This is the outer half of a hand-moved arm that carries a winch box over a manhole. Distances run from the pivot's upright axis; heights from the link's top face.

- At 0: welds to a 90 mm pivot sleeve.
- Underside: a 15 mm thick clamp guide is welded on beside the sleeve and reaches out to 106 mm.
- At 600 mm: the box's hanger axis. Its block, 40 mm wide and 64 mm high, enters the link and bears under the top wall. Outside the link it grows deeper, so the link must end by 552 mm.
- Fasteners into the block: M8 from above at 472 and 525 mm; a 16 mm stop pin from below at 525 mm; an M10 cross bolt at 498 mm, 37 mm down.
- Two M4 cable clips on the left side, at 190 and 410 mm.
- Load: 550 N in use; on the road 437 N at ±1 g upright and ±0.5 g level, acting 0.25 m below the block.
- Outdoors; water must not stay inside.
- 30 a year.

Road shock decides the section. Near the sleeve, 2 × 437 N × 0.555 m is 485 N m. A 50 × 75 × 4 mm tube has about 18 cm³, so the upright shock gives 27 MPa; a sideways 0.5 g adds about 9 MPa. Being closed, it also takes the twist when the box swings sideways. Inside it measures 42 × 67 mm, which lets the 40 × 64 mm block slide in.

S235 tube needs only a saw, a notch and a drill jig. A 90 mm notch fits the pivot sleeve, and the far end stays open at 552 mm for the block. There, 9 mm holes take the M8 screws, an 11 mm hole the cross bolt, and a 17 mm hole lets the stop pin seat on the block itself.

The clip holes are M4 threads and lie at mid-height, where bending stress is least. An 8 mm hole in the underside at 116 mm, just past the clamp guide, drains the closed end. The open end is deburred, because hands meet it.

The part in build123d (millimetres):

```python
"""Outer link."""

from build123d import *

CLEAR = {2.5: 2.9, 3: 3.4, 4: 4.5, 5: 5.5, 6: 6.6, 8: 9.0, 10: 11.0, 12: 13.5}  # ISO 273 medium
OUTER_LEN = 600
TUBE_W, TUBE_H, TUBE_WALL, TUBE_R = 50, 75, 4, 6
KNUCKLE_D = 90
STOP_PIN_R = 75
LINK_CLIPS = (190, 410)
DRAIN_D = 8
LINK_DRAINS = (116, 540)
TUBE_END, NOTCH_FROM = 48, 38  # the tubes end this far short of the hanger's axis and of a knuckle's
BLOCK_SCREWS, CROSS_BOLT = (-75, -128), (-102, -37)
UP = (0, 0, 1)
DOWN = (0, 0, -1)
RIGHT = (1, 0, 0)
BACK = (0, 1, 0)
FRONT = (0, -1, 0)
ON, UNDER = (Align.CENTER, Align.CENTER, Align.MIN), (Align.CENTER, Align.CENTER, Align.MAX)
CUT = Mode.SUBTRACT


def at(point, z=UP, x=None):
    """A place whose z axis points the given way."""
    return Plane(origin=point, z_dir=z, x_dir=x or (BACK if abs(z[0]) > 0.99 else RIGHT if abs(z[0]) < 1e-9 else UP)).location


def level(points, z, way=UP):
    """Places at height z on a face that looks up or down."""
    return [at((x, y, z), way) for x, y in points]


def disc(d, z0, z1, about=(0, 0), mode=Mode.ADD):
    with Locations((*about, min(z0, z1))):
        Cylinder(d / 2, abs(z1 - z0), align=ON, mode=mode)


def holes(places, d, depth):
    """Holes that go in along each place's -z."""
    with Locations(*places):
        Cylinder(d / 2, depth, align=UNDER, mode=CUT)


def link_tube(length, drains):
    """A rectangular tube along x, notched for the knuckle at x = 0, its top face on z = 0."""
    with BuildPart() as piece:
        with BuildSketch(Plane.YZ.offset(NOTCH_FROM)):
            with Locations((0, -TUBE_H / 2)):
                RectangleRounded(TUBE_W, TUBE_H, TUBE_R)
                RectangleRounded(TUBE_W - 2 * TUBE_WALL, TUBE_H - 2 * TUBE_WALL, TUBE_R - TUBE_WALL, mode=CUT)
        extrude(amount=length - NOTCH_FROM)
        disc(KNUCKLE_D, -TUBE_H, 0, mode=CUT)
        holes([at((x, TUBE_W / 2, -TUBE_H / 2), BACK) for x in LINK_CLIPS], 4, TUBE_WALL)
        holes([at((x, 0, -TUBE_H), DOWN) for x in drains], DRAIN_D, TUBE_WALL)
    return piece.part


with BuildPart() as piece:
    add(link_tube(OUTER_LEN - TUBE_END, LINK_DRAINS[:1]))  # its far end is open
    holes(level([(OUTER_LEN + x, 0) for x in BLOCK_SCREWS], 0), CLEAR[8], TUBE_WALL)
    holes([at((OUTER_LEN - STOP_PIN_R, 0, -TUBE_H), DOWN)], 17, TUBE_WALL)
    holes([at((OUTER_LEN + CROSS_BOLT[0], -TUBE_W / 2, CROSS_BOLT[1]), FRONT)], CLEAR[10], TUBE_W)

result = piece.part
```
